Four of the six bushings on an outdoor 12 kV circuit breaker lean 12° from upright, and each needs a collar that carries its square seat above the flat hood and keeps rain out of the tank below. Taking as datum the point where the bushing's axis passes the hood's top face, the seat's underside lies 14.15 mm up the axis and square to it; the seat is 102 mm square with a 58 mm bore, the hood has a 62 mm hole about the datum, and bushing parts up to 54 mm across pass through, with one conductor carrying 630 A at 50 Hz. The line may pull 500 N sideways on the terminal, 320 mm up the axis, and 6,000 collars are needed a year.

A short tube does the whole job: it joins a square seat to a tilted hood and closes the gap all round. It is sawn from 76.1 × 3.6 mm tube, square at one end and mitred by 12° at the other, then welded and painted. The length is 14.15 mm on the axis, 6.1 mm on the low side and 22.2 mm on the high side.

The collar rings a single 630 A conductor, whose alternating field would heat magnetic steel, so it is stainless 304.

The tube's 68.9 mm bore is wider than the hood's 62 mm hole. Its whole wall therefore stands on the hood, with a ledge of about 3.5 mm inside it, and bushing parts of 54 mm pass freely.

Strength doesn't set the wall. The line's pull gives 500 N × 0.32 m = 160 N·m at the hood, and with a section modulus of 14,200 mm³ that is about 11 MPa.

The part in OpenSCAD (millimetres):

```openscad
// Slant collar. Its square end is at z = 0; the mitred one stands on the hood.

$fn = 180;

T10 = 9.53;
HOOD_Z = 508;
OUTER_Z = 561;
SPLAY = 12;
SEAT_TOP = -30.5;
SEAT_T = T10;
COLLAR_D = 76.1;
COLLAR_WALL = 3.6;
eps = 0.01;

length = (OUTER_Z - HOOD_Z) / cos(SPLAY) + SEAT_TOP - SEAT_T;

module collar() {
    difference() {
        translate([0, 0, -2 * length])
            cylinder(d = COLLAR_D, h = 2 * length);
        translate([0, 0, -2 * length - eps])
            cylinder(r = COLLAR_D / 2 - COLLAR_WALL, h = 2 * length + 2 * eps);

        // mitre
        translate([0, 0, -length])
            rotate([-SPLAY, 0, 0])
                translate([-COLLAR_D, -COLLAR_D, -2 * length])
                    cube([2 * COLLAR_D, 2 * COLLAR_D, 2 * length]);
    }
}

collar();
```
